An induction motor in a 24,000 rpm spindle needs the conducting part of its rotor: the path for the currents that a four-pole field at up to 800 Hz induces. It belongs to a laminated steel core, 120 mm long, 65 mm outside and 40 mm in the bore, whose slots are punched to suit this part. Torque is 6.4 Nm. At each end a steel balance ring has a 48 mm hub that reaches the core and a 64 mm flange that stands 11 mm off it. The stator's bore is 65.8 mm. Leakage must stay low at the top frequency. 1,500 a year are needed.

Bars and end rings must join without resistance, so the cage is die-cast in one shot into the stacked core. A380 casts readily but conducts poorly: losses are about 2.6 times those of 99.7% aluminium, and I accept that until the rotor's heating is measured.

There are 22 bars, 6.5 mm deep and 4 mm wide with round ends. Each opens to the rotor's surface through a 1.5 mm mouth, which keeps leakage low at 800 Hz. A split sleeve closes these mouths during casting.

The end rings are 10 mm long, from 49 to 64 mm across, and clear the hub by 0.5 mm a side and the flange by 1 mm. A ring carries about 1.8 times a bar's current on 67 mm² against 23.6, so it runs cooler than the bars. At 24,000 rpm its hoop stress peaks near 16 MPa. Both ring faces taper away from the core for draft.

CAD program (CadQuery, mm):

```python
"""Rotor cage."""

import cadquery as cq

CORE_L = 120
ROTOR_D = 65
BARS, BAR_R, BAR_SIZE, BAR_MOUTH, END_RING_L, END_RING_D = 22, 28.6, (6.5, 4), 1.5, 10, (49, 64)  # open slots keep the leakage low at 800 Hz


def rotor_bars(stock=0):
    bars = cq.Workplane("XY").polarArray(BAR_R, 0, 360, BARS).slot2D(*BAR_SIZE).extrude(CORE_L)
    mouths = (
        cq.Workplane("XY")
        .polarArray(BAR_R + BAR_SIZE[0] / 2, 0, 360, BARS)
        .rect(BAR_SIZE[0], BAR_MOUTH)
        .extrude(CORE_L)
    )
    core = cq.Workplane("XY").circle(ROTOR_D / 2 + stock).extrude(CORE_L)
    return bars.union(mouths).intersect(core)


inner, outer = (d / 2 for d in END_RING_D)
cage = rotor_bars()
for face, way in ((0, -1), (CORE_L, 1)):
    end_ring = (
        cq.Workplane("XZ")
        .polyline([
            (inner, face),
            (outer, face),
            (outer - 0.5, face + way * END_RING_L),
            (inner + 1, face + way * END_RING_L),
        ])
        .close()
        .revolve(360, (0, 0, 0), (0, 1, 0))
    )
    cage = cage.union(end_ring)

result = cage
```
